Two upright walls form a pallet robot's spine and carry its fork drive. Design one; we need 800 a year.

Datum: mid-length x 0, rear positive; floor z 0.
- Floor plate top z 24, cover underside z 167
- End plates x ±622; front top corner bevelled from z 160 to x −607
- Two cross members, cables between: x −598 to −332, above z 137
- Rail: 20 M5 screws, pitch 60, centred, z 110
- Bearing flange: spigot 40, three M5 on 52, the first to the rear, at (−583.4, 57)
- Idler axle 16, adjustable x 577 to 593, z 57
- Castor pin 12 (397, 79); bush 16 (−470, 39)
- M8 switches (±540, 126)
- Cable openings: 36 x 16 (211, 57), 20 round (578, 146)
- M4 screws: guards x 0, ±260, ±520, z 57; relay x 555 and 601, z 118

Worst bending is 1.2 kN m, at x −332. Dry indoor use.

The wall has to hold a rail, a shaft and an idler in one plane, and carry the spine's load into the head. One flat plate does all of it. I laser cut it from 6 mm S355 and make every seat and thread in the flat, before welding.

The cross members and cables come from above, so the top edge is notched down to z 137, with 0.2 to spare at each end. That leaves 113 of depth where the bending is greatest: 6 x 113²/6 = 12,770 mm³, and 1.2 kN m gives 94 MPa, or about 100 with the rail's hole there taken off.

Six millimetres also gives the rail's M5 screws over six threads, so no nuts are needed behind. The idler's hole is a slot with 16 of travel, for tightening the chain. The cable opening has corners of radius 6.

The model, in CadQuery:

```python
"""Spine wall."""

import math
import cadquery as cq

LENGTH = 1260
HEIGHT = 170
END = LENGTH / 2
BEVEL, BEVEL_Z, SEAM = 22, 160, 1
DECK_T = 3
SKIRT_T = 2
SOCKET = (-85, 146)
SIDES = (-1, 1)
FLOOR_Z = 20
PLATE_T = 4
WALL_T = 6
FLOOR, FRAME_TOP = FLOOR_Z + PLATE_T, HEIGHT - DECK_T
END_OUT = END - SKIRT_T
END_IN = END_OUT - WALL_T
TUBE_W = 80
TUBE_H = 30
TUBE_X = (-558, -372)
CROSSING_X = sum(TUBE_X) / 2
DROP_X = 211
DROP_WAY = (36, 16, 6)
SERVICE_WAY = (20, 20, 10)
SPINE_CASTOR_H = 74
SWING_X = 397
SWING_T = 10
SWING_Z = SPINE_CASTOR_H + SWING_T / 2
SWING_HOLE_D = 12.2
RAIL_Z = 110
RAIL_PITCH = 60
RAIL_HOLES = [RAIL_PITCH * (i - 9.5) for i in range(20)]
CHAIN_PITCH = 9.525
CHAIN_LINKS = 260
TEETH = 15
CHAIN_Z = 57
SHAFT_X = (CHAIN_LINKS - TEETH) * CHAIN_PITCH / 4
FLANGE_SPIGOT = (40, 11)
FLANGE_PCD = 52
TORQUE_EYE = (-470, 39)
TORQUE_BUSH_D = 16
GUARD_SCREWS = [(260 * i, CHAIN_Z) for i in range(-2, 3)]
REACH_SWITCH_X = 540
REACH_SWITCH_Z = 126
PIN_D = 16
CHARGE_RELAY = (578, 118, 36, 28, 24)  # x and z on the spine's wall
FOOT_L = 10


def ring(d, angles=(45, 135, 225, 315)):
    return [(d / 2 * math.cos(math.radians(a)), d / 2 * math.sin(math.radians(a))) for a in angles]


def feet(unit):
    """Where the two screws of an electrical unit stand."""
    x, y, length = unit[:3]
    return [(x + s * (length + FOOT_L) / 2, y) for s in SIDES]


DROP_AT = (DROP_X, CHAIN_Z)
SERVICE_AT = (578, SOCKET[1])
FLANGE_SCREWS = ring(FLANGE_PCD, (0, 120, 240))


def make_spine_wall():
    width, height, radius = DROP_WAY
    drop_way = cq.Sketch().rect(width, height).vertices().fillet(radius)
    return (
        cq.Workplane("XZ", origin=(0, -WALL_T / 2, 0))
        .polyline([(-END_IN, FLOOR), (END_IN, FLOOR), (END_IN, FRAME_TOP), (BEVEL + SEAM - END, FRAME_TOP), (-END_IN, BEVEL_Z)])
        .close()
        .extrude(-WALL_T)
        # cross tube and cross bar, and the cables between them
        .pushPoints([(CROSSING_X, FRAME_TOP)])
        .rect(TUBE_X[1] - TUBE_X[0] + TUBE_W + 0.4, 2 * TUBE_H)
        .cutBlind(-WALL_T)
        .pushPoints([DROP_AT])
        .placeSketch(drop_way)  # cables of the drag chain
        .cutBlind(-WALL_T)
        .pushPoints(GUARD_SCREWS + feet(CHARGE_RELAY))
        .hole(4)
        .pushPoints([SERVICE_AT])
        .hole(SERVICE_WAY[0])
        .pushPoints([(-SHAFT_X, CHAIN_Z)])
        .hole(FLANGE_SPIGOT[0])
        .pushPoints([TORQUE_EYE])
        .hole(TORQUE_BUSH_D)
        .pushPoints([(SWING_X, SWING_Z)])
        .hole(SWING_HOLE_D)
        .pushPoints([(u - SHAFT_X, CHAIN_Z + v) for u, v in FLANGE_SCREWS])
        .hole(5)
        .pushPoints([(SHAFT_X + 2, CHAIN_Z)])
        .slot2D(16 + PIN_D + 0.2, PIN_D + 0.2)
        .cutBlind(-WALL_T)
        .pushPoints([(x, RAIL_Z) for x in RAIL_HOLES])
        .hole(5)
        .pushPoints([(s * REACH_SWITCH_X, REACH_SWITCH_Z) for s in SIDES])
        .hole(8)
    )


result = make_spine_wall()
```
